We need the rotating drum of a mower's wheel motor, 120,000 a year. Datum: the wheel axis and the plane where the inner cover meets the drum; distances run outward.

- Magnet ring: 132 mm outside, 22 mm long, from 7 to 29 mm.
- Outer bearing: 15 x 32 x 9 mm, from 25 to 34 mm, on a fixed axle that ends at 34 mm.
- Stator windings reach 32.5 mm, between radii of 42 and 56 mm.
- Cover: a 132 mm spigot, 2.5 mm long; an O-ring of 141 mm mean diameter on its face; six M3 screws on a 77 mm radius, from 30° in 60° steps.
- Wheel face: three 4.2 mm screws pass through on the same radius, at 0°, 120° and 240°. Its posts stand 5 mm out.
- The wheel face leaves a space of 82 mm radius and 38.5 mm depth.

Peak torque is 12 N m. A jolt puts 260 N on this bearing. Expect mud and hosing.

The magnets, the cover and the bearing must share one axis, or the air gap varies. Die-cast A380 gives the drum, and one chucking then turns all the fits. A single 132.06 mm bore takes both the magnet ring and the cover's spigot. The bearing seat is 31.98 mm, a light press.

The outer end is closed by a 3 mm floor, so water has no way in there. The bearing sits in a boss with a wall of about 3.5 mm and stops on a shoulder at 34 mm. A 1.5 mm step at 29 mm locates the magnets.

The wall round the magnets is 3.4 to 4.1 mm thick and tapers for the die. The bonded ring carries little: 12 N m at 66 mm radius is 182 N over 9,100 mm², or 0.02 MPa.

The flange is 163 mm across and 5 mm thick, enough for tapped M3 threads. The three larger holes are cored with draft. The flat face inside the screws seats the O-ring.

CAD program (CadQuery, mm):

```python
"""Hub."""

import cadquery as cq

CLEAR = {2.9: 3.3, 3: 3.4, 3.5: 4, 4: 4.5, 4.2: 4.7, 6: 6.6}
HUB_BEARING, HUB_BEARINGS_Z = (15, 32, 9), (-2, 25)  # 6002
HUB_BORE = 132
HUB_DEPTH = 38
HUB_FLANGE = (81.5, 5)
HUB_BOLTS = 77
STACK_Z = (7, 29)


def ring(radius):
    """Picks the circular edges of one radius."""
    return lambda e: abs(e.radius() - radius) < 0.01


MAGNET_SEAT = HUB_BORE + 0.06
BEARING_SEAT = HUB_BEARING[1] - 0.02

bore, seat, (flange, t), top = MAGNET_SEAT / 2, BEARING_SEAT / 2, HUB_FLANGE, HUB_DEPTH
z0, z1 = HUB_BEARINGS_Z[1], HUB_BEARINGS_Z[1] + HUB_BEARING[2]

hub = (
    cq.Workplane("XZ")
    .polyline([(bore + 0.5, 0), (flange, 0), (flange - 0.2, t), (70.2, t), (69.2, top), (0, top), (0, top - 3), (13, top - 3), (13.1, z1), (seat, z1), (seat, z0 + 0.5), (seat + 0.5, z0),
               (19.5, z0), (20, top - 3), (64.3, top - 3), (64.5, STACK_Z[1]), (bore, STACK_Z[1]), (bore, 0.5)])
    .close()
    .revolve(360, (0, 0), (0, 1))
)
hub = hub.edges("%CIRCLE").filter(ring(70.2)).fillet(1)
hub = hub.edges("%CIRCLE").filter(ring(69.2)).fillet(3)
hub = hub.edges("%CIRCLE").filter(lambda e: ring(20)(e) or ring(64.3)(e)).fillet(1.5)

cover_screws = cq.Workplane("XY").polarArray(HUB_BOLTS, 30, 360, 6).circle(3 / 2).extrude(t)
rim_screws = cq.Workplane("XY").polarArray(HUB_BOLTS, 0, 360, 3).circle((CLEAR[4.2] + 0.4) / 2).extrude(t, taper=2)

result = hub.cut(cover_screws).cut(rim_screws)
```
